A robot's base has a sliding end stop in a channel. When the turning pin drives the slide onto its buffer, the slide tips and its tail tries to jump out. This part holds it down.

Datum: the channel's centre line and the flat iron pad around it.

- The channel is 26 mm wide. The pad reaches 41 mm outward from the centre line.
- The slide's foot is 44 mm long, lies 0.5 mm below the pad and travels 30 mm either way. On its outer side a ledge is free from 8.25 to 12.75 mm.
- The pin sweeps over everything inside 8 mm, 3 mm above the pad. The turret passes 15 mm above the pad.
- The tail lifts with up to 6 kN.
- It may be spent in a crash, and must then be changed from above.
- 300 a year.

The part has to reach over a ledge 4.5 mm wide without touching the post beside it or the pin above. A flat plate does that. Its inner edge stands 9 mm from the centre line, so it covers 3.75 mm of the ledge and clears the post by 0.75.

It is 120 mm long, because the foot's ends travel to 52 mm either side of the middle. The width of 32 mm uses the pad out to its edge.

Three M6 screws stand 27 mm from the centre line. From the ledge to the edge of their heads is about 11 mm, so 6 kN bends the plate with 66 N m. Taken over 50 mm of length, 6 × 66,000 / (50 × 6.35²) = 196 MPa, under the 235 of mild steel. A 3 mm plate would yield.

Plate and screw heads together rise 12.4 mm, below the turret. The outline and three 6.6 mm holes are laser cut in one pass, so a spare is cheap.

The model, in build123d:

```python
"""Stop keeper. X runs outward from the robot's first axis, with the channel's centre line at X = 185; Y runs along the channel.
The plate is drawn with its underside on Z = 0; the screw pattern has it in place on the pad, at Z = 217."""

import math
from dataclasses import dataclass
from build123d import *

def polar(r, angle, at=(0, 0)):
    return at[0] + r * math.cos(math.radians(angle)), at[1] + r * math.sin(math.radians(angle))


def grid(w, h, at=(0, 0)):
    return [(at[0] + i * w / 2, at[1] + j * h / 2) for i, j in ((-1, -1), (1, -1), (1, 1), (-1, 1))]


def oblong(w, h, r, at=(0, 0)):
    """An outline is a list of circles (x, y, r), counter-clockwise, joined by tangents; a negative r is a hollow."""
    return [(x, y, r) for x, y in grid(w - 2 * r, h - 2 * r, at)]


PITCH = {3: 0.5, 4: 0.7, 5: 0.8, 6: 1, 8: 1.25, 10: 1.5, 12: 1.75}
CLEAR_D = {3: 3.4, 4: 4.5, 5: 5.5, 6: 6.6, 8: 9, 10: 11, 12: 13.5}
SINK_D = {3: 6.5, 4: 8, 5: 10, 6: 11, 8: 15, 10: 18, 12: 20}


def thread(male, d, pitch, start, end):
    return {"male": male, "d": d, "pitch": pitch, "from": start.position, "to": end.position}


@dataclass
class Bolts:
    """A pattern of screws. seat: the plane under their heads, Z toward the heads. grip: from there to the tapped face. through: that wall, if it is tapped through."""

    d: int
    length: float
    grip: float
    seat: Location
    spots: list
    through: float = 0
    sink: float = 0

    def __post_init__(self):
        self.places = [self.seat * Pos(x, y) for x, y in self.spots]
        self.pitch, self.sink = PITCH[self.d], self.sink or SINK_D[self.d]
        self.depth = self.through or math.ceil(self.length - self.grip + 1.5 * self.pitch)
        self.core = round(self.d - self.pitch + 0.01, 1)
        self.drilled = self.depth + math.ceil(3 * self.pitch)

    def taps(self):
        r, c, top = self.d / 2, self.core / 2, -self.grip
        end = [(0, top - self.depth)] if self.through else [(c, top - self.depth), (c, top - self.drilled), (0, top - self.drilled - 0.6 * c)]
        hole = turned([(0, top + 0.1), (r, top + 0.1), (r, top - self.depth), *end])
        return [place * hole for place in self.places]

    def threads(self, frame):
        """The tapped holes, as a bought part that stands at frame lists them."""
        return [thread(False, self.d, self.pitch, *(frame.inverse() * place * Pos(0, 0, -self.grip - z) for z in (0, self.depth))) for place in self.places]

    def holes(self, above=0.0):
        """Clearance holes, counterbored from that far above the seat."""
        r, low = CLEAR_D[self.d] / 2, -self.grip - 0.1
        top = [(r, 0), (self.sink / 2, 0), (self.sink / 2, above), (0, above)] if above else [(r, 0.1), (0, 0.1)]
        hole = turned([(0, low), (r, low), *top])
        return [place * hole for place in self.places]


STOP_TOP = 217
KEEPER, KEEPER_T = oblong(32, 120, 3, (210, 0)), 6.35  # it holds the slide down as the pin, pushing above the buffer, tips it
KEEPER_BOLTS = Bolts(6, 20, KEEPER_T, Pos(0, 0, STOP_TOP + KEEPER_T), [(212, y) for y in (-45, 0, 45)])


def arcs(circles, inset=0.0, least=3):
    """Centre, radius, first angle and sweep of each arc of an outline."""
    ways = [math.degrees(math.atan2(v - y, u - x) - math.acos((r - s) / math.hypot(u - x, v - y))) for (x, y, r), (u, v, s) in zip(circles, circles[1:] + circles[:1])]
    for (x, y, r), a, b in zip(circles, ways[-1:] + ways, ways):
        turn = (b - a) % 360 if r > 0 else -((a - b) % 360)
        radius = max(r - inset, min(r, least)) if r > 0 else r - inset
        yield polar((r - inset - radius) / math.cos(math.radians(turn / 2)), a + turn / 2, (x, y)), radius, a, turn


def outline(circles, inset=0.0, z=0.0):
    """An outline as a wire at height z."""
    if len(circles) == 1:
        return Wire.make_circle(circles[0][2] - inset, Plane((*circles[0][:2], z)))
    spots = [[(*polar(r, a + turn * k / 2, at), z) for k in range(3)] for at, r, a, turn in arcs(circles, inset)]
    return Wire([edge for p, q in zip(spots, spots[1:] + spots[:1]) for edge in (Edge.make_three_point_arc(*p), Edge.make_line(p[2], q[0]))])


def turned(profile):
    """A solid of revolution about Z from corners (r, z)."""
    return Solid.revolve(Face(Wire.make_polygon([(r, 0, z) for r, z in profile])), 360, Axis.Z)


with BuildPart() as keeper:
    with BuildSketch():
        add(Face(outline(KEEPER)))
        with Locations(*KEEPER_BOLTS.spots):
            Circle(CLEAR_D[KEEPER_BOLTS.d] / 2, mode=Mode.SUBTRACT)
    extrude(amount=KEEPER_T)

result = keeper.part
```
